This wall stands across the chassis of a small tracked vehicle, between the drive bay and the battery bay. It ties the side plates together and holds down the front of the battery drawer.

Datum: top face of the belly pan, on the centre line.
- Side plates: inner faces 165 mm to either side, top edges 293 mm up. The load bed is bolted on just behind this wall, level with those edges, so nothing may stand above them.
- Drawer: slides on the pan. A tongue at its front, 120 mm wide and 2 mm thick, passes through the wall at pan level.
- Drawer's lift over bumps: 400 N upward on the tongue (half of about 80 kg).
- Cable loom: passes in a grommet for a 46 mm hole, centred 255 mm up.
- Mud and wash water.
- 150 a year.

A flat plate does all of this, so it is laser-cut from 3 mm S235, welded to both side plates, and powder-coated with them. It needs no folds, because the welds down both sides hold it stiff.

It is 330 mm wide, to meet both side plates, and 291 mm high, so it ends 2 mm below their top edges. The notch for the tongue is 122 mm wide and 3 mm high. That gives 1 mm of play at each side and above, enough for the drawer to slide in while its front can hardly lift. Its upper corners have a 2 mm radius.

The tongue's 400 N spread along the notch's edge is 400 / (120 x 3) = 1.1 MPa, so strength doesn't set the thickness. The 46 mm loom hole sits on the centre line, 255 mm up, well above the notch.

The part in CadQuery (millimetres):

```python
"""Front bulkhead. Notched for the tongue of the battery drawer.

z is measured from the ground: the top face of the belly pan, the brief's datum, is z = 67.
"""

import cadquery as cq

SHEET = 2
PAN = 3
HULL_X = 165
BELLY_Z = 64
CHASSIS_Z = 360
LOOM_HOLES, LOOM_HOLE = [(0, 322), (135, 342)], 46  # in the front and the rear bulkhead
BATTERY_Z = BELLY_Z + PAN + SHEET
TONGUE = (60, 25, 20)

zs = (BELLY_Z + PAN, CHASSIS_Z - 2)
hole = LOOM_HOLE
spot = LOOM_HOLES[0]
way = (TONGUE[0] + 1, BATTERY_Z + 1)

foot, top = zs
opening = (
    cq.Workplane("XZ", origin=(0, 0, foot))
    .rect(2 * way[0], 2 * (way[1] - foot))
    .extrude(-PAN)
    .edges("|Y")
    .fillet(2)
)
piece = (
    cq.Workplane("XZ")
    .moveTo(0, (foot + top) / 2)
    .rect(2 * HULL_X, top - foot)
    .moveTo(*spot)
    .circle(hole / 2)
    .extrude(-PAN)
    .cut(opening)
)

result = piece
```
